- Holds fifteen closed 1.5 ml tubes and brings them to 0 to 100 °C.
- Tube: 10.8 across, 39 long under a 1.2 cap, rim 13. From 18 above the tip it narrows to a round end of radius 2.5. The cap's hinge reaches 9 from the tube's axis, its tab 8 on the other side.
- Datum: centre of the heated plate that it stands on. M3 threads there, 6.4 deep, at (-21, -7.5) and (21, 7.5).
- Bay round it: 70.9 x 46.9 at the bottom, slightly wider above; its rim is 31 above the plate.
- A hot lid plate hangs 50 above the datum. Caps must stay 5 or more below it.
- Users take the block out with a hex key and an M4 knob screw, wash it and autoclave it.
- 3,000 a year.

Rims of 13 mm ask for a pitch of 14 by 15 mm, so five by three wells make a block of 70 x 46 mm. At 32 mm high it puts the caps 8.4 mm under the lid plate. A cap's hinge and tab together take 17 mm, too much along a row or a column, so the tubes must stand with their hinges on the diagonal, where the wells are 20.5 mm apart.

Aluminium conducts well, and anodised it stands washing. Each well is 11.2 mm across and 31 mm deep, with 1 mm of metal below. Its lower part is a cone that follows the tube within 0.05 mm, because an air gap there would slow the sample.

The two screws sit between wells, with heads sunk 16.5 mm, so M3 x 20 screws reach 4.5 mm into the plate. An M4 thread near the middle takes the knob screw. A 1.5 mm chamfer round the foot guides the block into its bay. Milling from bar with drills and a taper cutter needs no mould.

The part in build123d (millimetres):

```python
"""Block. Origin in the middle of the top face."""

import math
from build123d import *

M3_CLEAR = 3.4
BLOCK_L = 70
BLOCK_W = 46
BLOCK_R = 1
EDGE_BREAK = 0.3
BLOCK_H, BLOCK_LEAD_IN = 32, 1.5
PITCH_X, PITCH_Y = 14, 15
WELLS = [(i * PITCH_X, j * PITCH_Y) for j in (-1, 0, 1) for i in range(-2, 3)]
WELL_D, WELL_DEPTH, LEAD_IN = 11.2, 31, 0.5  # tube 1.5 hole
WELL_CONE, CONE_DEPTH, TIP_R, WELL_POINT = 10.5, 28.5, 2.5, 59  # the cone follows the tube's and ends in a drill's point
BLOCK_SCREWS = [(s * 1.5 * PITCH_X, s * PITCH_Y / 2) for s in (-1, 1)]
HEAD_BORE_D, HEAD_BORE_DEPTH = 6, 16.5
LIFT_AT, LIFT_D, LIFT_DEPTH = (PITCH_X / 2, -PITCH_Y / 2), 4, 8  # M4 for the lifting rod
HANGING = (Align.CENTER, Align.CENTER, Align.MAX)


def rise(run, angle):
    return run * math.tan(math.radians(angle))


def cone_depth(radius):
    """Where the well's cone has this radius."""
    return CONE_DEPTH - (radius - TIP_R) / rise(1, WELL_CONE)


r = WELL_D / 2
with BuildPart() as well:
    with BuildSketch(Plane.XZ):
        Polygon((0, -WELL_DEPTH), (TIP_R, rise(TIP_R, 90 - WELL_POINT) - WELL_DEPTH), (TIP_R, -CONE_DEPTH), (r, -cone_depth(r)), (r, -LEAD_IN), (r + LEAD_IN, 0), (0, 0), align=None)
    revolve()
with BuildPart() as p:
    Box(BLOCK_L, BLOCK_W, BLOCK_H, align=HANGING)
    chamfer(edges().group_by(Axis.Z)[0], BLOCK_LEAD_IN)
    with BuildSketch():
        RectangleRounded(BLOCK_L, BLOCK_W, BLOCK_R)
    extrude(amount=-BLOCK_H, mode=Mode.INTERSECT)
    chamfer(edges().group_by(Axis.Z)[-1], EDGE_BREAK)
    with Locations(WELLS):
        add(well, mode=Mode.SUBTRACT)
    with Locations(BLOCK_SCREWS):
        CounterBoreHole(M3_CLEAR / 2, HEAD_BORE_D / 2, HEAD_BORE_DEPTH)
    with Locations(LIFT_AT):
        CounterBoreHole(3.3 / 2, LIFT_D / 2, LIFT_DEPTH, LIFT_DEPTH + 3)

result = p.part
```
